Outer half of a toy robot's right leg, from hip to ankle. In mm: X backward, Y up from the floor, depths outward from the seam with the inner half.
- Hip pin at (5, 69): collar 6.4 across to depth 2.3, then a 4 mm stub to 6.3. The leg swings ±12° on it.
- Link pin at (−9, 67): its head, 6.4 across, ends at 2.3 and must not back out. The pin is fixed in the pelvis, so as the leg swings the head shifts up to 3 mm up or down in this half. Its link, 1.5 thick and centred on the seam, runs down to the shoe.
- Ankle pin at (5, 25): 3 across, ends at 20. The shoe, up to 23.5 deep, swings ±12° inside the leg and has a 6.2 recess round the pin at 12.4.
- Inner half: drilled 3.8 spigot at (−10, 77); sockets for 2.3 screws at (11.5, 40.5), and at (−15.5, 37), 7.5 inward; a 3 mm spring peg at (8.2, 53.5), which ends at depth 5.75; its spring, 5 across, is centred on the seam.
- Pulls of 90 N: outward at the hip, or down on the shoe.
- 100,000 a year.

All pins end inside this half, so it both hides and keeps them. A boss at the hip takes the stub in a 4.25 mm hole and stops 0.15 mm short of the collar. A rib the same distance behind the link pin's head keeps that pin in.

Below the knee the shell flares into a flap that reaches down outside the shoe. Its ankle boss, 5.6 mm across, enters the shoe's recess. The hole there is tight only over its last 3.2 mm, at 3.05 mm; the rest widens with draft, so the pin goes in by hand. A further boss supports the end of the spring's peg.

Three screws hold the halves. One enters from outside at the hip, sunk in a well, and two from the inner side. The hip's screw lies nearest to the 90 N outward pull and takes most of it. ABS with 1.6 mm walls moulds in one pull.

The part in FreeCAD (millimetres):

```python
"""Right leg outer. It is built as the left leg's half and then mirrored, so that outward from the seam is -Z in the result."""

import math

import FreeCAD as App
import Part
from FreeCAD import Vector

WALL = 1.6
DRAFT = 1
BOSS_DRAFT = 0.6
SHELL_DRAFT = 1.5
GAP, LEAD, RELIEF, CREASE = 0.15, 0.3, 0.5, 0.3
FAR = 50  # past every wall
PILOT_D, CLEAR_D, BOSS_D, WELL_D, TUBE_D = 1.9, 2.5, 4.6, 4.9, 7.2
SPIGOT_D, SPIGOT_H, SEAT = 3.8, 0.8, 2.4
LEG_X = 33.5
LEG_ROWS = ((2, -26, 22.5, 26.5, 4.2), (10, -26, 22.5, 26, 4.2), (21, -25.5, 22, 24, 3.6),
            (31, -24, 20.5, 20.5, 2.8), (40, -20, 17.5, 17, 2.5), (47.5, -14.5, 14, 14.5, 2.3),
            (52, -14.5, 14, 15, 2.2), (59.5, -13, 13, 14.5, 2.2), (64, -14, 14, 16, 2.1),
            (71, -15, 14.5, 17, 2), (77, -13, 13, 15.5, 2), (81, -9.5, 9.5, 11.5, 2),
            (83, -6, 6, 7.5, 2), (84, -2.5, 2.5, 3, 2))
SHIN_EDGE = [(-35, 31.5), (-21.5, 31.5), (-21, 30.2), (-16, 24, 9), (-15.5, 5.5, 5), (11, 5.5, 7), (13, 23, 10), (16, 36.5, 6), (30, 38), (30, 90), (-35, 90)]
KNEE_Y, KNEE_MARKS, KNEE_FRONT, KNEE_FRONT_HALF = (48.5, 55), [(-7.5, -1.5), (1.5, 7.5)], (-18, -10), 4.5
SHIN_PANEL, HIP_CREASE = [(9.5, 25), (9, 37), (7, 42.5, 4), (0, 43.5), (0, 25)], (60.2, 60.8)  # the panel as seen from ahead
ANKLE_RINGS, ANKLE_RING_AT = [(10, 8.5), (6, 4.5)], (-2, 18)
HIP_SCREW, SHIN_SCREW, SHIN_MEET = (-10, 77), (-15.5, 37), 7.5
HIP, ANKLE, LINK_OFFSET = (5, 69), (5, 25), (-14, -2)
LINK_TOP = (HIP[0] + LINK_OFFSET[0], HIP[1] + LINK_OFFSET[1])
LINK_T = 1.5
LINK_GUIDE_Z = 56
CALF_SCREW, CALF_PILOT, SHIN_PILOT, HIP_SOCKET_D = (11.5, 40.5), 8, 9, 5.9
HIP_BOSS_D, HIP_BOSS_CORE = 7, 13.5
PIN_PLAY = 0.15
PIN_PUSH = 0.05
ANKLE_PIN_D, ANKLE_PIN_L, ANKLE_HALF, ANKLE_BOSS_D = 3, 40, 12.4, 5.6
HIP_PIN_D = 4
HIP_COLLAR_H = 1.4
HIP_PIN_LAND = 3.2
COLLAR_AT = LINK_T / 2 + GAP  # outward from the leg's seam: the hip pin's collar and the link pin's head begin here
SPRING_PEG = (8.2, 53.5)
SPRING_PEG_D = 3
LEG_SPRING_D = 5


def tan(angle):
    return math.tan(math.radians(angle))


def totals(steps):
    """The running totals of the steps, from zero."""
    marks = [0]
    for step in steps:
        marks.append(marks[-1] + step)
    return marks


def place(marks, s):
    """The index of the last mark that is not past s."""
    return sum(mark <= s for mark in marks) - 1


def oblong(x0, x1, y0, y1):
    return [(x0, y0), (x1, y0), (x1, y1), (x0, y1)]


def outline(corners, z=0, grow=0):
    """A wire at height z through corners (x, y) or (x, y, radius), set out by grow."""
    spots = [Vector(c[0], c[1], z) for c in corners]
    hand = math.copysign(1, sum(a.cross(b).z for a, b in zip(spots, spots[1:] + spots[:1])))
    bends = []
    for k, spot in enumerate(spots):
        before = (spot - spots[k - 1]).normalize()
        after = (spots[(k + 1) % len(spots)] - spot).normalize()
        turn = hand * math.atan2(before.cross(after).z, before.dot(after))
        out = (before + after).cross(Vector(0, 0, hand)).normalize()
        here = spot + out * (grow / math.cos(turn / 2))
        if len(corners[k]) > 2:
            radius = math.copysign(max(corners[k][2] + grow * math.copysign(1, turn), 0.1), turn)
            leg = radius * math.tan(turn / 2)
            bends.append((here - before * leg, here - out * (radius * (1 / math.cos(turn / 2) - 1)), here + after * leg))
        else:
            bends.append((here,))
    edges = []
    for last, bend in zip(bends[-1:] + bends, bends):
        edges.append(Part.makeLine(last[-1], bend[0]))
        if len(bend) > 1:
            edges.append(Part.Arc(*bend).toShape())
    return Part.Wire(edges)


def prism(corners, z0, z1, draft=DRAFT):
    """An outline that has its size at z0 and narrows toward z1 by the draft; a negative draft widens it."""
    return Part.makeLoft([outline(corners, z0), outline(corners, z1, -(z1 - z0) * tan(draft))], True, True)


def turned(profile, at):
    """A profile (radius, z) revolved about the upright through at."""
    way = math.copysign(1, at[0])  # the seam faces the nearer wall of the leg
    points = [Vector(at[0] + way * r, at[1], z) for r, z in profile]
    face = Part.Face(Part.makePolygon(points + points[:1]))
    return face.revolve(Vector(at[0], at[1], 0), Vector(0, 0, 1), 360)


def post(d, at, tip, root, lead=0, draft=BOSS_DRAFT):
    """A round boss, peg or core pin: d across at its tip, with a lead-in, and thicker toward its root."""
    r = d / 2
    chamfered = [(r - lead, tip)] if lead else []
    return turned([(0, tip), *chamfered, (r, tip + lead), (r + (root - tip) * tan(draft), root), (0, root)], at)


def bore(d, at, mouth, floor, lead=LEAD):
    """The room of a hole that is d across behind the lead-in at its mouth, and narrows by the draft."""
    r = d / 2
    return turned([(0, mouth - 0.1), (r + lead + 0.1, mouth - 0.1), (r, mouth + lead),
                   (r - (floor - mouth) * tan(BOSS_DRAFT), floor), (0, floor)], at)


def seated(d, at, mouth, floor, land):
    """The room of a deep hole for a pin: d across over the land at its floor, and from there wider by the draft."""
    r = d / 2
    wide = r + (floor - mouth - land) * tan(BOSS_DRAFT)
    return turned([(0, mouth - 0.1), (wide + LEAD, mouth - 0.1), (wide, mouth + 0.2), (r, floor - land), (r, floor), (0, floor)], at)


def smooth(rows, count):
    """So many rows at even steps, on curves that pass through the given ones and never overshoot them."""
    steps = [math.hypot(b[0] - a[0], max(abs(v - u) for u, v in zip(a[1:4], b[1:4]))) for a, b in zip(rows, rows[1:])]
    rates = [[(v - u) / h for u, v in zip(a, b)] for a, b, h in zip(rows, rows[1:], steps)]
    slopes = [rates[0], *([2 * p * q / (p + q) if p * q > 0 else 0 for p, q in zip(a, b)] for a, b in zip(rates, rates[1:])), rates[-1]]
    marks, out = totals(steps), []
    for i in range(count):
        s = marks[-1] * i / (count - 1)
        k = min(place(marks, s), len(steps) - 1)
        t, h = (s - marks[k]) / steps[k], steps[k]
        out.append([(1 + 2 * t) * (1 - t) ** 2 * a + t * (1 - t) ** 2 * h * p + t * t * (3 - 2 * t) * b + t * t * (t - 1) * h * q
                    for a, b, p, q in zip(rows[k], rows[k + 1], slopes[k], slopes[k + 1])])
    return out


def inset(rows, wall):
    """The rows of the surface that lies one wall inside; a negative wall gives the one outside."""
    fine, first, last, out = smooth(rows, 1200), rows[0][0] + wall, rows[-1][0] - wall, []
    inner, outer = (min, max) if wall > 0 else (max, min)
    for k in range(61):
        along = first + (last - first) * (1 - math.cos(math.pi * k / 60)) / 2
        near = [(r, math.copysign(math.sqrt(max(wall ** 2 - (r[0] - along) ** 2, 0)), wall)) for r in fine if abs(r[0] - along) < abs(wall) + 1e-4]
        out.append((along, outer(r[1] + w for r, w in near), inner(r[2] - w for r, w in near), inner(r[3] - w for r, w in near),
                    min(near, key=lambda n: abs(n[0][0] - along))[0][4]))
    return out


def spaced(rows, count):
    """So many rows for a loft, closer together where the outline turns."""
    fine = smooth(rows, 400)
    ways = [[math.atan2(b[i] - a[i], b[0] - a[0]) for i in (1, 2, 3)] for a, b in zip(fine, fine[1:])]
    turns = [0, *(max(abs(q - p) for p, q in zip(a, b)) for a, b in zip(ways, ways[1:]))]
    run = totals(1 + 60 * sum(t * max(1 - abs(j - k) / 16, 0) for j, t in enumerate(turns)) / 16 for k in range(len(turns)))
    return [fine[place(run, run[-1] * k / (count - 1))] for k in range(count - 1)] + fine[-1:]


def spline(points, first, last):
    """A cubic curve that passes through the points at even steps of its parameter, with these tangents at its ends."""
    count = len(points) - 1
    start, end = points[0] + first * (1 / 3), points[-1] - last * (1 / 3)
    ratio, rest, solved = 0, start, []
    for k in range(1, count):
        a = 1 / 4 if k == 1 else 1 / 6
        c = 1 / 4 if k == count - 1 else 1 / 6
        pivot = 1 - a - c - a * ratio
        ratio, rest = c / pivot, (points[k] - rest * a) * (1 / pivot)
        solved.append((ratio, rest))
    poles = [end, points[-1]]
    for ratio, rest in reversed(solved):
        poles = [rest - poles[0] * ratio] + poles
    curve = Part.BSplineCurve()
    curve.buildFromPolesMultsKnots([points[0], start] + poles, [4] + [1] * (count - 1) + [4], [float(k) for k in range(count + 1)], False, 3)
    return curve.toShape()


def section(row, base, lean):
    """Half a rounded outline that stands on the parting; its flanks lean in by the draft."""
    along, start, stop, high, full = row
    middle, half, high = (start + stop) / 2, (stop - start) / 2, high - base
    flank = high * tan(SHELL_DRAFT)
    power = 2 / full

    def spot(across, z):
        return Vector(across, along - lean * z, z)

    turns = [k * math.pi / 400 for k in range(401)]
    rise = [math.sin(t) ** power if 0 < k < 400 else 0 for k, t in enumerate(turns)]
    fine = [spot(middle + (half - flank * r) * math.copysign(abs(math.cos(t)) ** power, math.cos(t)), base + high * r) for t, r in zip(turns, rise)]
    run = totals((b - a).Length for a, b in zip(fine, fine[1:]))
    points = [fine[0]]
    for k in range(1, 12):
        s = run[-1] * k / 12
        i = place(run, s)
        points.append(fine[i] + (fine[i + 1] - fine[i]) * ((s - run[i]) / (run[i + 1] - run[i])))
    points.append(fine[-1])
    ways = [(spot(-flank, way * high) - spot(0, 0)).normalize() * (run[-1] / 12) for way in (1, -1)]
    return Part.Wire([spline(points, *ways), Part.makeLine(fine[-1], fine[0])])


def body(rows, wall, count):
    """One half of a sculpted body, lofted along Y through rows (along, from, to, high, fullness).
    Fullness 2 is an ellipse, 4 nearly square. With a wall it is the room inside, which reaches past the parting."""
    rows = spaced(inset(rows, wall) if wall else rows, count)
    first, last = rows[0][0], rows[-1][0]
    base = -0.5 if wall else 0
    sections = [section(r, base, tan(SHELL_DRAFT) * (2 * (r[0] - first) / (last - first) - 1)) for r in rows]
    return Part.makeLoft(sections, True, False, False, 8)


def patch(skin, corners, draft=0, reach=FAR):
    """What lies of a body within an outline."""
    return prism(corners, 0, reach, draft).common(skin)


def rib(corners, tip=-1):
    """A rib or pad that runs from its tip to the wall of a half shell."""
    return prism(corners, tip, FAR, -BOSS_DRAFT)


def boss(at, tip=-1, d=BOSS_D):
    """A round boss that runs from its tip to the wall of a half shell."""
    return post(d, at, tip, FAR)


def spigot(at, meet=0):
    """The end of a screw boss, which enters the other half."""
    return post(SPIGOT_D, at, meet - SPIGOT_H, meet + 0.5, 0.2)


def pilot(at, depth, meet=0):
    return bore(PILOT_D, at, meet - SPIGOT_H, depth, 0.2)


def well(at):
    """The socket on whose floor a spigot bears, the screw's clearance hole and the well for its head."""
    socket, deep, wide = SPIGOT_D / 2 + 0.1, SPIGOT_H, WELL_D / 2
    return turned([(0, -0.1), (socket + 0.3, -0.1), (socket, 0.2), (socket, deep), (CLEAR_D / 2, deep), (CLEAR_D / 2, SEAT),
                   (wide, SEAT), (wide + FAR * tan(BOSS_DRAFT), FAR), (0, FAR)], at)


def crease(floor, corners):
    """The room of a fine groove along an outline, above the skin of its floor."""
    return prism(corners, 0, FAR, -BOSS_DRAFT).cut(floor)


def leg_skin(wall=0):
    return body(LEG_ROWS, wall, 40)


def scoop(at, seat):
    """Opens a screw's well toward the front of the leg."""
    return prism(oblong(at[0] - 10, at[0], at[1] - WELL_D / 2 + 0.2, at[1] + WELL_D / 2 - 0.2), seat, FAR, -BOSS_DRAFT)


def leg_half():
    (low, high), raised, link_face = KNEE_Y, leg_skin(-RELIEF), LINK_T / 2 + 0.25
    pin_head, hook = COLLAR_AT + HIP_COLLAR_H + GAP, LEG_SPRING_D / 2 + 0.25

    # the skin, trimmed to a true plane at the parting
    skin = leg_skin()
    below = [f.extrude(Vector(0, 0, -1)) for f in skin.Faces if f.BoundBox.ZMax < 0.1]
    half = skin.fuse(below).common(Part.makeBox(2 * FAR, 2 * FAR, FAR, Vector(-FAR, -5, 0)))

    marks = [patch(raised, [(a, low), (b, low), (b - 1, high, 0.8), (a + 1, high, 0.8)]) for a, b in KNEE_MARKS]
    front = patch(raised, oblong(*KNEE_FRONT, low, high), 8, KNEE_FRONT_HALF)  # the knee's front mark, across the seam
    # the raised panel on the shin, across the seam
    panel = prism(SHIN_PANEL, 0, FAR, 0).rotated(Vector(0, 0, 0), Vector(0, 1, 0), -90).common(raised)
    half = half.fuse(marks + [front, panel]).removeSplitter()
    half = half.cut(crease(leg_skin(CREASE), oblong(-FAR, FAR, *HIP_CREASE)))

    # rings round the ankle
    centre = Vector(*ANKLE_RING_AT, 0)
    rings = [Part.makeCylinder(outer, FAR, centre).cut(Part.makeCylinder(inner, FAR, centre)).common(raised) for outer, inner in ANKLE_RINGS]
    half = half.fuse(rings).removeSplitter()
    half = half.common(prism(SHIN_EDGE, 0, LEG_X)).removeSplitter()

    guide = rib(oblong(-FAR, LINK_TOP[0] + 4, LINK_GUIDE_Z, LINK_GUIDE_Z + 1), link_face)  # for the link
    room = leg_skin(WALL).cut([post(ANKLE_BOSS_D, ANKLE, ANKLE_HALF + 0.2, FAR, draft=SHELL_DRAFT), guide])
    room = room.cut([
        boss(HIP_SCREW, d=HIP_SOCKET_D), boss(HIP_SCREW, pin_head, TUBE_D), boss(SHIN_SCREW, d=BOSS_D + 0.16), boss(CALF_SCREW),
        boss(HIP, pin_head, HIP_BOSS_D), boss(SPRING_PEG, hook, SPRING_PEG_D + 2.2),
        rib(oblong(LINK_TOP[0], LINK_TOP[0] + 1, LINK_TOP[1] - 3.5, LINK_TOP[1] + 4), pin_head)])  # behind the link pin's head
    half = half.cut(room)

    half = half.cut(seated(ANKLE_PIN_D + PIN_PUSH, ANKLE, ANKLE_HALF + 0.2, ANKLE_PIN_L / 2 + GAP, HIP_PIN_LAND))
    half = half.fuse([post(BOSS_D, SHIN_SCREW, -SHIN_MEET, 0), spigot(SHIN_SCREW, -SHIN_MEET), spigot(CALF_SCREW)]).removeSplitter()
    half = half.cut([
        pilot(SHIN_SCREW, SHIN_PILOT, -SHIN_MEET), pilot(CALF_SCREW, CALF_PILOT), well(HIP_SCREW), scoop(HIP_SCREW, SEAT),
        bore(HIP_PIN_D + PIN_PLAY + 0.1, HIP, pin_head, HIP_BOSS_CORE),
        bore(SPRING_PEG_D + GAP, SPRING_PEG, hook, SHIN_PILOT)])
    return half.removeSplitter()


piece = leg_half()

result = piece.mirror(Vector(0, 0, 0), Vector(0, 0, 1))
Part.show(result)
```
